Two opposed clamp jaws must move in step, tied by a lever that turns on a pivot midway between them. From the pivot's axis, each jaw's link pin travels along a straight line from 182 mm (open) to 107 mm (closed), and each link is 148 mm between eyes. The pivot is a 24.92 mm journal with a 40 mm seat below and a washer above, 10.6 mm apart; the seat's top is 2 mm above the block, and the links run on a level 12 mm above it. Each link turns on a 16 mm sleeve clamped to the lever by an M8 screw. The jaw plates close to 90 mm from the axis. If one jaw stops first, each link carries 3.2 kN. Forty a year, indoors.

The arms must be longer than 148 − 107 = 41 mm, or the links can't follow the jaws to the closed end. At 55 mm the lever swings from about 45° one side to 39° the other, so the links never come near dead centre. Its tips reach 65 mm, clear of the jaw plates.

It is laser-cut from 10 mm S235 plate, which brings its top to the links' level and leaves 0.6 mm of end play for the tolerance of rolled plate. The 25 mm pivot hole is reamed, and the ends are tapped M8.

The hub is 40 mm across. Through its hole, 3,200 N × 55 mm gives 87 MPa at most. The two link forces add up to 6.4 kN on the pivot, or 26 MPa of bearing pressure. The arms taper along tangents to 20 mm ends.

The part in CadQuery (millimetres):

```python
"""Timing lever."""

from math import acos, cos, degrees, radians, sin
import cadquery as cq

LEVER_R = 55
LEVER_W = 40
LEVER_END_W = 20
LEVER_T = 10
LEVER_PIVOT_D = 25
LINK_SCREW = (8, 25)


def polar(radius, angle):
    return radius * cos(radians(angle)), radius * sin(radians(angle))


slope = degrees(acos((LEVER_W - LEVER_END_W) / 2 / LEVER_R))
(hub_x, hub_y), (end_x, end_y) = polar(LEVER_W / 2, slope), polar(LEVER_END_W / 2, slope)
lever = (
    cq.Workplane("XY")
    .moveTo(hub_x, hub_y)
    .threePointArc((0, LEVER_W / 2), (-hub_x, hub_y))
    .lineTo(-LEVER_R - end_x, end_y)
    .threePointArc((-LEVER_R - LEVER_END_W / 2, 0), (-LEVER_R - end_x, -end_y))
    .lineTo(-hub_x, -hub_y)
    .threePointArc((0, -LEVER_W / 2), (hub_x, -hub_y))
    .lineTo(LEVER_R + end_x, -end_y)
    .threePointArc((LEVER_R + LEVER_END_W / 2, 0), (LEVER_R + end_x, end_y))
    .close()
    .extrude(LEVER_T)
    .faces(">Z")
    .workplane(origin=(0, 0, LEVER_T))
    .hole(LEVER_PIVOT_D)
    .pushPoints([(LEVER_R, 0), (-LEVER_R, 0)])
    .hole(LINK_SCREW[0])
)

result = lever
```
